We need the window over a toy robot's eyes. Behind it are an infrared receiver, which must work through it but not be seen, and two 3 mm lamps that should shine through.

The datum is the head's middle line and the line of two 2.1 mm holes in the helmet, 6 mm to each side. The helmet's wall there is 2 mm thick and bulges forward as an oval 63 to 66 mm wide and 37 deep. Above height 6 it also curves back as a dome, to about 62 wide and 34 deep at height 19. The receiver is in the middle at height 6, the lamps at height 10, 8 to each side.

A face mask, 1.95 mm proud of the helmet, frames the window. Its opening has corners (2, -5), (10.5, -3), (13, 10) and (16.5, 19), mirrored. A brow, 1.2 mm proud of the helmet, closes the top at height 15.6 out to 6.8, then rises to (12, 20). From there to the mask the helmet above the window is bare.

The piece is small enough to swallow, so it must not come off when the robot is dropped or picked at. 60,000 a year.

Smoked polycarbonate settles most of this: it lets infrared and the lamps' light through, hides the receiver, and survives drops. The shape is a curved plate with two pegs, injection moulded.

It follows the helmet's oval with a 0.15 mm gap and is 1.8 mm thick, which brings it flush with the mask. Along the mask a fingernail then finds no raised edge to lift; at the brow 0.75 mm stays proud. Between brow and mask, though, 3.5 mm of the edge at each upper corner lies beside bare helmet. Left square, it would stand the full 1.95 mm above it, and there a nail could pick at it. So these two edges have a 1.2 mm bevel on the front, which leaves at most 0.75 mm proud there too.

The outline stays 0.3 to 0.5 mm inside the mask's opening at the sides. In the middle of the bottom edge the gap is 0.7 mm, because the gate is there and leaves a stub that must not touch the mask.

Two 2 mm pegs place the visor in the helmet's holes. They reach 1 mm past the wall, and are glued.

The part in build123d (millimetres):

```python
"""Visor, in its place on the robot: x from the head's middle line, z from the floor, with the line of the two holes at z = 436. It faces -y."""

import math
from bisect import bisect
from functools import cache
from itertools import accumulate
from typing import NamedTuple
from build123d import *

FRONT = -1
WALL = 2.0
TRIM = 1.8
TRIM_GAP = 0.15
DRAFT = 1.0
PIN_DRAFT = 0.7
SHELL_DRAFT = 1.5
GATE_ROOM = 0.7
BEVEL = 1.2  # on the two edges between brow and mask
SECTIONS, SEAM = 24, 90  # sections of a loft; where a revolve starts
VISOR_PEGS = ((-6, 436), (6, 436))
Y = Vector(0, 1, 0)
Z = Vector(0, 0, 1)
SPOT = {"X": lambda u, v, w: Vector(w, u, v), "Y": lambda u, v, w: Vector(u, w, v), "Z": lambda u, v, w: Vector(u, v, w)}


def sin(a):
    return math.sin(math.radians(a))


def cos(a):
    return math.cos(math.radians(a))


def tan(a):
    return math.tan(math.radians(a))


def flipped(points):
    return tuple((-p[0], *p[1:]) for p in reversed(points))


def both(*points):
    """A symmetric outline from its right half."""
    return points + flipped([p for p in points if p[0]])


def outline(axis, points, w, grow=0.0):
    """A closed wire through corners (u, v) or (u, v, radius) at the level w, moved outward by grow."""
    corners = [Vector(p[0], p[1]) for p in points]
    hand = math.copysign(1, sum(a.cross(b).Z for a, b in zip(corners, corners[1:] + corners[:1])))
    arcs, edges = [], []
    for k, (c, p) in enumerate(zip(corners, points)):
        a, b = (c - corners[k - 1]).normalized(), (corners[(k + 1) % len(corners)] - c).normalized()
        turn = math.atan2(a.cross(b).Z, a.dot(b))
        out = (a + b).normalized().cross(Z) * hand
        c, r = c + out * (grow / math.cos(turn / 2)), p[2] if len(p) > 2 else 0
        way = math.copysign(1, turn * hand)
        r = r and max(r + way * grow, 0.1)
        run = r * math.tan(abs(turn) / 2)
        arcs.append([SPOT[axis](q.X, q.Y, w) for q in (c - a * run, c - out * (way * r * (1 / math.cos(turn / 2) - 1)), c + b * run)])
    for arc, after in zip(arcs, arcs[1:] + arcs[:1]):
        if (arc[2] - arc[0]).length > 1e-5:
            edges.append(Edge.make_three_point_arc(*arc))
        if (after[0] - arc[2]).length > 1e-5:
            edges.append(Edge.make_line(arc[2], after[0]))
    return Wire(edges)


def slab(axis, points, w0, w1, draft=DRAFT, grow=0.0):
    """An outline extruded from w0, where it has its size, to w1; it narrows by the draft (widens, if that is negative)."""
    base = outline(axis, points, w0, grow)
    if not draft:
        return Solid.extrude(Face(base), SPOT[axis](0, 0, w1 - w0))
    return Solid.make_loft([base, outline(axis, points, w1, grow - abs(w1 - w0) * tan(draft))], ruled=True)


def turned(axis, u, v, profile):
    """A profile of (diameter, level) pairs, revolved about the line through (u, v). It is closed over the axis."""
    ends = [(0, profile[0][1])] * bool(profile[0][0]) + list(profile) + [(0, profile[-1][1])] * bool(profile[-1][0])
    spots = [SPOT[axis](u + d / 2 * cos(SEAM), v + d / 2 * sin(SEAM), w) for d, w in ends]
    return Solid.revolve(Face(Wire.make_polygon(spots)), 360, Axis(SPOT[axis](u, v, 0), SPOT[axis](0, 0, 1)))


def post(axis, u, v, d, w0, w1, draft=PIN_DRAFT):
    """A round post or hole of diameter d at w0; it narrows toward w1 by the draft (widens, if that is negative)."""
    return turned(axis, u, v, [(d, w0), (d - 2 * abs(w1 - w0) * tan(draft), w1)])


class Form(NamedTuple):
    """A smooth body along Z that is parted at y = 0. Rows: z, x from, x to, depth to the front, depth to the back, fullness (2 an ellipse, 5 nearly square).
    An end is left open, with a rim of that draft, or closed by (length, roundness from the front: 1 a dome and 0.2 nearly square, fullness from the side)."""

    rows: tuple
    start: tuple = None
    end: tuple = None
    rim: float = DRAFT


class Block(NamedTuple):
    """A flat-faced body that is parted at y = 0: its outline (x, z), its depths to the front and back, the radius of its edge, and its draft."""

    corners: tuple
    front: float
    back: float
    edge: float
    draft: float = SHELL_DRAFT


class Drum(NamedTuple):
    """A round body whose axis, X or Z, lies in the parting: its place across (z or x), its diameter, and its ends."""

    axis: str
    across: float
    d: float
    start: float
    end: float


def eased(rows, count):
    """Rows at even steps on curves through the given ones, which never overshoot."""
    steps = [math.hypot(b[0] - a[0], max(abs(v - u) for u, v in zip(a[1:-1], b[1:-1]))) for a, b in zip(rows, rows[1:])]
    rates = [[(v - u) / h for u, v in zip(a, b)] for a, b, h in zip(rows, rows[1:], steps)]
    slopes = [rates[0], *([2 * p * q / (p + q) if p * q > 0 else 0 for p, q in zip(a, b)] for a, b in zip(rates, rates[1:])), rates[-1]]
    out = []
    for i in range(count):
        s, k = i * sum(steps) / (count - 1), 0
        while k < len(steps) - 1 and s > steps[k]:
            s, k = s - steps[k], k + 1
        t, h = s / steps[k], steps[k]
        out.append(
            tuple(
                (1 + 2 * t) * (1 - t) ** 2 * a + t * (1 - t) ** 2 * h * p + t * t * (3 - 2 * t) * b + t * t * (t - 1) * h * q
                for a, b, p, q in zip(rows[k], rows[k + 1], slopes[k], slopes[k + 1])
            )
        )
    return out


@cache
def stations(form, side, wall, count):
    """Rows (z, x from, x to, depth, fullness) of one half, wall inside the outer face, with its ends closed."""
    rows = [(z, x0, x1, front if side == FRONT else back, n) for z, x0, x1, front, back, n in form.rows]
    near = [(rows[max(k - 1, 0)], rows[min(k + 1, len(rows) - 1)]) for k in range(len(rows))]
    rows = [
        (r[0], *(r[i] + way * wall * math.hypot(1, (b[i] - a[i]) / (b[0] - a[0])) for i, way in ((1, 1), (2, -1), (3, -1))), r[4])
        for r, (a, b) in zip(rows, near)
    ]
    for way, closing in ((1, form.start), (-1, form.end)):
        (z, x0, x1, deep, n), *rest = rows[::way]
        if closing:
            length, round_, full = closing
            lean, ends = deep * tan(2 * SHELL_DRAFT), []
            for f in (-0.7 / deep, 0.03, 0.1, 0.2, 0.35, 0.5, 0.65, 0.78, 0.88, 0.95, 0.985, 1):
                half = (x1 - x0) / 2 * ((max(f, -0.03) + 0.08) / 1.08) ** round_
                rise = (length - wall - lean) * (1 - (1 - max(f, 0) ** full) ** (1 / full)) + lean * f
                ends.append((z + way * (wall + rise), (x0 + x1) / 2 - half, (x0 + x1) / 2 + half, deep * f, n))
        else:
            ends = [(z - way * (1 + wall), x0, x1, deep, n)]
        rows = (ends + rest)[::way]
    return eased(rows, count)


def arch(n, count=12):
    """Evenly spaced points over the upper half of a unit superellipse, and their spacing."""
    turns = [k * math.pi / 300 for k in range(1, 300)]
    fine = [1 + 0j, *(complex(math.copysign(abs(math.cos(t)) ** (2 / n), math.cos(t)), math.sin(t) ** (2 / n)) for t in turns), -1 + 0j]
    run = [0, *accumulate(abs(b - a) for a, b in zip(fine, fine[1:]))]
    spots = [(bisect(run, s := run[-1] * k / count) - 1, s) for k in range(1, count)]
    return [fine[0], *(fine[i] + (fine[i + 1] - fine[i]) * (s - run[i]) / (run[i + 1] - run[i]) for i, s in spots), fine[-1]], run[-1] / count


@cache
def skin(form, side, wall=0.0, past=1.0):
    """One half of a form, wall inside its outer face, lofted from a little past the parting. Its flanks lean in by the draft."""
    if isinstance(form, Drum):
        d, w0, w1 = form.d - 2 * wall, form.start + wall, form.end - wall
        lean, (u, v) = d / 2 * tan(SHELL_DRAFT), (0, form.across) if form.axis == "X" else (form.across, 0)
        return turned(form.axis, u, v, [(0, w0), (d, w0 + lean), (d, w1 - lean), (0, w1)])
    if isinstance(form, Block):
        top = side * ((form.front if side == FRONT else form.back) - wall)
        block = slab("Y", form.corners, -side * past, top, form.draft, past * tan(form.draft) - wall)
        return block.fillet(max(form.edge - wall, 0.5), block.edges().filter_by_position(Axis.Y, top - 0.01, top + 0.01))
    wires = []
    for z, x0, x1, deep, n in stations(form, side, wall, SECTIONS):
        half, high, (curve, step) = (x1 - x0) / 2, deep + past, arch(n)
        lean = min(high * tan(SHELL_DRAFT), half / 2)
        points = [Vector((x0 + x1) / 2 + p.real * (half - lean * p.imag), side * (p.imag * high - past), z) for p in curve]
        ways = [Vector(-lean, way * side * high, 0) * step for way in (1, -1)]
        wires.append(Wire([Edge.make_spline(points, ways, parameters=list(range(len(points))), scale=False), Edge.make_line(points[-1], points[0])]))
    return Solid.make_loft(wires)


def depth(forms, side, x, z, wall=0.0):
    """How far the outermost of these forms stands from the parting at (x, z)."""
    found = [0]
    for form in forms:
        if not isinstance(form, Form):
            found += [side * point.Y for point, _ in skin(form, side, wall).find_intersection_points(Axis((x, 0, z), Y))]
            continue
        rows = stations(form, side, wall, 120)
        for a, b in zip(rows, rows[1:]):
            if a[0] <= z < b[0]:
                _, x0, x1, deep, n = (p + (q - p) * (z - a[0]) / (b[0] - a[0]) for p, q in zip(a, b))
                found.append(deep * max(1 - abs((2 * x - x0 - x1) / (x1 - x0 - deep * tan(SHELL_DRAFT))) ** n, 0) ** (1 / n))
    return max(found)


def overlay(form, corners, thick):
    """A trim plate with that outline, which lies on the front of a form."""
    return Compound(slab("Y", corners, -2, -80, 0).intersect(skin(form, FRONT, -TRIM_GAP - thick)).solids()).cut(skin(form, FRONT, -TRIM_GAP))


def trim_pegs(form, places, d):
    """Pegs behind a trim plate, through the wall under it."""
    return [post("Y", x, z, d, -depth([form], FRONT, x, z, -TRIM_GAP - TRIM / 2), 1 - depth([form], FRONT, x, z, WALL), PIN_DRAFT) for x, z in places]


def bevel(form, a, b, deep):
    """A tool that takes so much off the front of a trim plate along its edge from a to b, which has the plate on its left."""
    face = lambda p, high: Vector(p.X, min(point.Y for point, _ in skin(form, FRONT, -high).find_intersection_points(Axis((p.X, 0, p.Z), Y))), p.Z)
    a, b, ends = Vector(a[0], 0, a[1]), Vector(b[0], 0, b[1]), []
    inward = (b - a).normalized().cross(Y) * deep
    for p in (a, b):
        low, top = face(p, TRIM_GAP + TRIM - deep), face(p + inward, TRIM_GAP + TRIM)
        ends.append((low * 2 - top, top * 2 - low, low * 2 - top - Y * 10))
    sections = [Wire.make_polygon([p * 1.5 - q * 0.5 for p, q in zip(*pair)]) for pair in (ends, ends[::-1])]  # a little past both ends
    return Solid.make_loft(sections, ruled=True)


SKULL = Form(
    ((394, -25, 25, 35, 27, 2.3), (420, -30, 30, 37, 30, 2.2), (436, -32, 32, 37, 32, 2.1), (476, -33, 33, 37, 33, 2.1)),
    (13, 0.45, 2.4), (34, 0.95, 2.1),
)
VISOR_EDGE = both((2.4, 431 + GATE_ROOM), (10.2, 433.3), (12.7, 446), (15.8, 454.5), (12.4, 455.4), (7, 451.2))

with BuildPart() as part:
    add(overlay(SKULL, VISOR_EDGE, TRIM))
    add([bevel(SKULL, *VISOR_EDGE[k:k + 2], BEVEL) for k in (3, 7)], mode=Mode.SUBTRACT)  # the edges beside bare helmet
    add(trim_pegs(SKULL, VISOR_PEGS, 2))

result = part.part
```
